- Keeps the battery of an indoor delivery robot in place on the floor plate.
- Battery: 100 wide, 250 long, 72 high, 3.6 kg. It lies lengthwise to the direction of travel on foam pads squeezed to 2.1 mm.
- Datum: centre of the battery's place on the plate; x across, y to the rear, z up from the plate.
- Two hold-down straps, 25 wide, cross the battery at y ±60. Their feet reach out to x ±72 and are drawn down by M4 screws that come from below at x ±64.
- The battery's plug is on its rear end; the lowest edge of the socket is at z 39.
- Load: hard braking gives only 4 N. Allow 5 g for a collision, 180 N along y.
- Room: x ±80.
- Technicians change the battery on site.
- 2,000 a year.

The straps hold the battery down and sideways, so the cradle only has to stop it sliding forward or back. A 1.5 mm DC01 sheet with both ends bent up does that. It is laser-cut and zinc plated, with no tool to pay for.

The ends stand 251 mm apart inside, 1 mm more than the battery. They are 25 mm high, which stays 14 mm below the plug. If the battery strikes the very top of one in a collision, the bend sees 180 × 23.5 / (100 × 1.5² / 6) = 113 MPa, below the yield of this steel.

The floor is as wide as the battery. Four ears grow out of it under the straps' feet, each with a 4.5 mm hole. The strap screws pass through them, so the same four screws clamp cradle and straps, and nothing else needs fixing. With those screws out, the battery is free to lift over the low end.

The part in CadQuery (millimetres):

```python
"""Battery cradle."""

import cadquery as cq

CLEAR = {3: 3.4, 4: 4.5, 5: 5.5, 6: 6.6}  # ISO 273 medium
BATTERY = (100, 250, 72)
CRADLE_T = 1.5
STRAP_W, STRAP_PITCH, STRAP_SCREW_X, STRAP_TOE_X = 25, 120, 64, 72

end, half = BATTERY[1] / 2 + 0.5 + CRADLE_T, BATTERY[0] / 2

# Inside radii are one thickness.
inside = (
    cq.Workplane("XY", origin=(0, 0, CRADLE_T))
    .box(2 * half, 2 * (end - CRADLE_T), 25, centered=(True, True, False))
    .edges("|X and <Z")
    .fillet(CRADLE_T)
)
cradle = (
    cq.Workplane("XY")
    .box(2 * half, 2 * end, 25, centered=(True, True, False))
    .edges("|X and <Z")
    .fillet(2 * CRADLE_T)
    .cut(inside)
)

# ears under the straps' feet
ears = (
    cq.Workplane("XY")
    .rarray(1, STRAP_PITCH, 1, 2)
    .rect(2 * STRAP_TOE_X, STRAP_W)
    .extrude(CRADLE_T)
    .edges("|Z")
    .fillet(3)
)
holes = (
    cq.Workplane("XY")
    .rarray(2 * STRAP_SCREW_X, STRAP_PITCH, 2, 2)
    .circle(CLEAR[4] / 2)
    .extrude(CRADLE_T)
)

result = cradle.union(ears).cut(holes)
```
